When our pool robot stops, dirt must not fall back out of its filter basket. Please design the non-return valve for the inlet in the basket's floor. The pump draws about 15 m³/h, with leaves and small twigs in it, and at most 0.05 bar.

Datum is the top of the floor, at the middle of the inlet. A collar stands round the inlet: 170 x 38 mm outside with 8 mm corners, 16 mm high, leaning inward by 1 degree. The floor is 2.5 mm thick and has eight 4 mm holes, at 21 and 63 mm to each side of the middle and 24 mm in front of and behind it. The basket's inside leaves you 178 x 80 mm, and 130 mm of height. The floor swings open for emptying, so the valve must stay on it. Chlorinated water, sun while it dries; 20,000 a year.

A hinged flap would catch on twigs. A soft sleeve that narrows to a slit opens as wide as the debris needs and has no pivot to clog.

The sleeve fits over the collar for its full 16 mm, then closes over another 34 mm to a slit 166 mm long. The long lips bend easily under the pump's small suction. Walls are 1.3 mm round the collar and 1.15 mm in the slanting lips, thin enough to part and thick enough to stand up by themselves.

The mould's blade leaves the slit 1.6 mm open. Water that runs back presses the lips together from outside; whether fine sand stays in as well has to be tested.

At the foot a flange 1.5 mm thick lies on the floor, with eight plugs that are pulled through the holes. Their 5.4 mm heads hold behind the floor, so the valve stays on when it swings open, and no screws are needed. A plug's tip alone would leave nothing to pull by: it enters its hole by only 1 mm before the head jams, and the floor is 2.5 mm thick. So each plug has a tail 2.8 mm thick and 15 mm long, of which 13.5 mm then stands out under the floor. It is cut off once the head is through. EPDM stands chlorine and sun, and pressing gives sleeve, flange and plugs in one piece.

The part in CadQuery (millimetres):

```python
"""Inlet valve. A soft sleeve whose lips part while the pump sucks; eight plugs tie its foot to the basket's floor.

The brief's datum, the top of the floor at the middle of the inlet, lies at (0, 188, 42); y points rearward, z up. DOOR_Z is the floor's underside.
"""

import math
import cadquery as cq

DRAFT = 1.0
SLOT_Y = 188
SLOT_L = 160
SLOT_W = 28
BASKET_Z = 42
DOOR_Z = BASKET_Z - 2.5


def rect(length, width, r, z):
    """A rounded rectangle at height z."""
    return cq.Sketch().rect(length, width).vertices().fillet(r).moved(cq.Location((0, 0, z)))


def slope(length, draft):
    return abs(length) * math.tan(math.radians(draft))


def intake(grow, z):
    return rect(SLOT_L + 2 * grow, SLOT_W + 2 * grow, 3 + grow, z)


def plug(start, through):
    """A rubber stem with a head that is pulled through a wall by its tail, which is then cut off."""
    end = start - through
    return (
        cq.Workplane("XZ")
        .polyline([(0, start + 0.5), (2, start + 0.5), (2, end), (2.7, end), (2.7, end - 0.8), (1.4, end - 3), (1.4, end - 18), (0, end - 18)])
        .close()
        .revolve(360, (0, 0), (0, 1))
    )


VALVE_PLUGS = [(x, SLOT_Y + y) for x in (-63, -21, 21, 63) for y in (-24, 24)]
VALVE_Z, VALVE_T = (BASKET_Z, 58, 92), 1.3


def valve_form(grow, over_foot=0, over_lip=0):
    foot, neck, lip = VALVE_Z
    sections = [intake(5 - slope(z - BASKET_Z + 1, DRAFT) + grow, z) for z in (foot - over_foot, neck)]
    slit = rect(SLOT_L + 6 + 2 * grow, 1.6 + 2 * grow, 0.6 + grow, lip + over_lip)
    return cq.Workplane("XY", origin=(0, SLOT_Y, 0)).placeSketch(*sections, slit).loft(ruled=True)


flange = (
    cq.Workplane("XY", origin=(0, SLOT_Y, BASKET_Z))
    .rect(140, 56)
    .extrude(1.5)
    .edges("|Z")
    .fillet(4)
)

valve = valve_form(VALVE_T).union(flange)
stem = plug(BASKET_Z, BASKET_Z - DOOR_Z)
for x, y in VALVE_PLUGS:
    valve = valve.union(stem.translate((x, y, 0)))
valve = valve.cut(valve_form(0, over_foot=1, over_lip=0.01))

result = valve
```
